- Top of a sprayer's powered lift: it ties the actuator, the sliding mast tube and the boom's sleeve into one moving unit.
- Datum: mast axis, x to the right, front is -y; everything named hangs below the plate unless said.
- Sliding tube, 40 mm square, at (0, 0), its end plate tapped M6 at (±10, ±10). It must come apart for service.
- Actuator clevis, 30 mm square stainless tube, at (-82, 0).
- Boom sleeve, 30 mm square stainless tube, at (0, -44). A 25 mm square post slides through it and through this part.
- Two 3 mm stainless guards at x = ±28, 46 mm long in y.
- The boom's side plates, at x = ±13.5, come down on the top face as a lower stop.
- Actuator force: 1,000 N at most, if something jams; about 110 N in work.
- Spray and wash water. 30 a year.

A jammed lift is the case that counts. The actuator then pushes with 1,000 N, 72 mm from the nearer screws of the sliding tube. Between their holes and the post's, 59 mm of width remain there, so at 6 mm thick the plate sees 72 N m / 356 mm³ = 202 MPa. That is just below the 210 MPa yield of 304, with no help counted from the sleeve. In ordinary work it is about a ninth of that.

The clevis, sleeve and guards are stainless and get welded on, so the plate is laser-cut 304, passivated afterwards. The sliding tube is screwed instead, through four 6.6 mm holes, so that the lift can be taken apart.

The outline follows the load: 48 mm wide at the actuator, growing toward the mast, with a nose round the post. The post's square hole is 26.4 mm, 0.7 clear on each side. That is close enough for the boom's side plates to land on the metal round it.

The part in CadQuery (millimetres):

```python
"""Lift plate. Joins the actuator's rod, the slider and the sleeve; its origin is on the mast's axis."""

import cadquery as cq

CLEAR = {3: 3.4, 4: 4.5, 5: 5.5, 6: 6.6, 8: 9, 10: 11}  # clearance holes
MAST = 50
MAST_Y = -505
BOOM = 25
LIFT_T = 6
LIFT_SCREW = 10
ACTUATOR_X = -82
POST_Y = -549


def outline(points, r):
    """A polygon with its corners rounded."""
    return cq.Sketch().polygon([*points, points[0]]).vertices().fillet(r).reset()


post, out = POST_Y - MAST_Y, MAST / 2 + 8
profile = outline([(ACTUATOR_X - 24, 24), (ACTUATOR_X - 24, -24), (-out, -out), (-22, post - 22), (22, post - 22), (out, -out), (out, out), (-out, out)], 8)
window = cq.Sketch().rect(BOOM + 1.4, BOOM + 1.4).vertices().fillet(2).reset()

plate = (
    cq.Workplane("XY")
    .placeSketch(profile)
    .extrude(LIFT_T)
    .cut(cq.Workplane("XY", origin=(0, post, 0)).placeSketch(window).extrude(LIFT_T))
    .rarray(2 * LIFT_SCREW, 2 * LIFT_SCREW, 2, 2)
    .circle(CLEAR[6] / 2)
    .cutBlind(LIFT_T)
)

result = plate
```
